- Closes the foot of a steel tube pole and lets it be fastened to a bracket from below.
- Datum: the bracket's top face and the pole's axis.
- Tube: 35 mm outside, 2 mm wall, ordinary mill tolerance; it must stand square and be joined for good.
- Bracket: three 6.6 mm holes on an 18 mm circle, one straight behind the axis. M6 screws come up through them and end 10.4 mm above the datum.
- Load on the pole: 172 N down, 404 mm ahead of the axis.
- Nothing may stand outside the tube's 35 mm.
- Needed: 40,000 a year, for indoor use.

The load tips the pole forward with 172 x 0.404 = 69.5 N m. The foot turns about its front edge, 17.5 mm from the axis, so the rear screw has a 26.5 mm lever and the other two have 13 mm. The rear one pulls about 1.8 kN. That wants full threads in solid steel, not in the 2 mm tube.

A shouldered plug does this, cold-headed from C10C, then drilled and tapped. The rim is 35 mm across and 4 mm thick. The tube stands on it and is welded from outside, where the seam can be reached and dressed flush.

The spigot is 30.4 mm across, 0.3 mm a side under the nominal bore, so that it enters a tight tube; a 1 mm chamfer leads it in. It also backs the weld. The plug is 12 mm high in all and tapped right through, so the screws engage over their whole 10.4 mm.

The part in OpenSCAD (millimetres):

```openscad
// Pole insert.

$fn = 96;

M6 = 6;
LEAD = 0.5; // lead-in of a bore or a pin
POLE_D = 35;
POLE_WALL = 2;
POLE_BORE = POLE_D - 2 * POLE_WALL;
INSERT_RIM = 4; // the tube stands on the insert's rim, which is the pole's foot
INSERT_T = 12;
INSERT_D = POLE_BORE - 0.6; // enters the tightest tube, and backs the weld
FOOT_PCD = 18;
FOOT_SCREWS = 3;

eps = 0.01;

module body() {
    chamfer = 2 * LEAD;
    rotate_extrude()
        polygon([
            [0, 0],
            [POLE_D / 2, 0],
            [POLE_D / 2, INSERT_RIM],
            [INSERT_D / 2, INSERT_RIM],
            [INSERT_D / 2, INSERT_T - chamfer],
            [INSERT_D / 2 - chamfer, INSERT_T],
            [0, INSERT_T]
        ]);
}

module foot_holes() {
    for (i = [0 : FOOT_SCREWS - 1])
        rotate([0, 0, 90 + i * 360 / FOOT_SCREWS])
            translate([FOOT_PCD / 2, 0, -eps])
                cylinder(d = M6, h = INSERT_T + 2 * eps);
}

difference() {
    body();
    foot_holes();
}
```
